A robot joint's brake is a pin that a spring lifts 3 mm into the way of a spinning wheel's arms, and that a solenoid's 2.5 mm plunger, 2 mm off the pin's centre, pushes down again. Counted from the housing's deck, the steel guide's 6 mm bore runs from -6.5 mm at its floor to 2.5 mm at its mouth, the wheel lies between 3.5 and 5.0 mm, and the lowered pin must stay 1 mm below it; the spring stands on the floor, is 3.1 mm across and measures 6.4 mm with the pin down. The wheel strikes with up to about 1.7 kN, the pin must never jam and must rise within a few milliseconds without oil, and 24,000 are made a year.

The pin must be light and hard and must not stick. It is a cup over its spring: a 3.4 mm bore, 5.9 mm deep, saves weight and keeps the spring upright.

The top 2.6 mm are solid. With the pin up, that part stands from 2.9 to 5.5 mm, so the wheel always strikes solid steel. This crown is 5 mm across, thinner than the guide's bore, so a bruise on it can't jam the pin on its way down.

The blow acts 1.8 mm above the guide's mouth. There the section is a tube of 5.96 x 3.4 mm, and the bending stress is 1,700 x 1.8 / 18.6 = about 165 MPa. On so short a lever shear weighs more: 1,700 N on the tube's 18.8 mm² are 90 MPa on average and 1.9 times as much, 172 MPa, at its peak. That equals a pull of 172 x 1.73 = about 300 MPa, half of the roughly 600 MPa at which the hardened steel's core yields.

The pin is 8.5 mm long. Down, it clears the floor by 0.5 mm; up, 5.5 mm of it still stand in the guide, with 0.04 mm of play. It is turned from 16MnCr5, case-hardened for a hard skin on a tough core, and ground where it slides.

The model, in CadQuery:

```python
"""Brake pin."""

import cadquery as cq

SLIP = 0.02
HUB_FLANGE = 2.7
LINING = 0.8
STAR_SEAT = HUB_FLANGE + LINING
PIN_D = 6
PIN_CROWN_D = 5
PIN_LENGTH = 8.5
PIN_CROWN = 2.6
PIN_BORE = 3.4
PIN_TOP = STAR_SEAT - 1


def brake_pin_outline():
    """A cup over its spring. The wheel's arms strike the solid crown, which is thinner than the guide's bore, so that a bruise can't jam it."""
    outer, crown, bottom, roof = PIN_D / 2 - SLIP, PIN_CROWN_D / 2, PIN_TOP - PIN_LENGTH, PIN_TOP - PIN_CROWN
    return [(0, roof), (PIN_BORE / 2, roof), (PIN_BORE / 2, bottom), (outer, bottom), (outer, roof + 0.2), (crown, roof + 0.5), (crown, PIN_TOP), (0, PIN_TOP)]


result = (
    cq.Workplane("XZ")
    .polyline(brake_pin_outline())
    .close()
    .revolve(360, (0, 0, 0), (0, 1, 0))
    .faces(">Z")
    .edges()
    .chamfer(0.3)
    .faces("<Z")
    .edges(cq.selectors.RadiusNthSelector(-1))
    .chamfer(0.3)
)
```
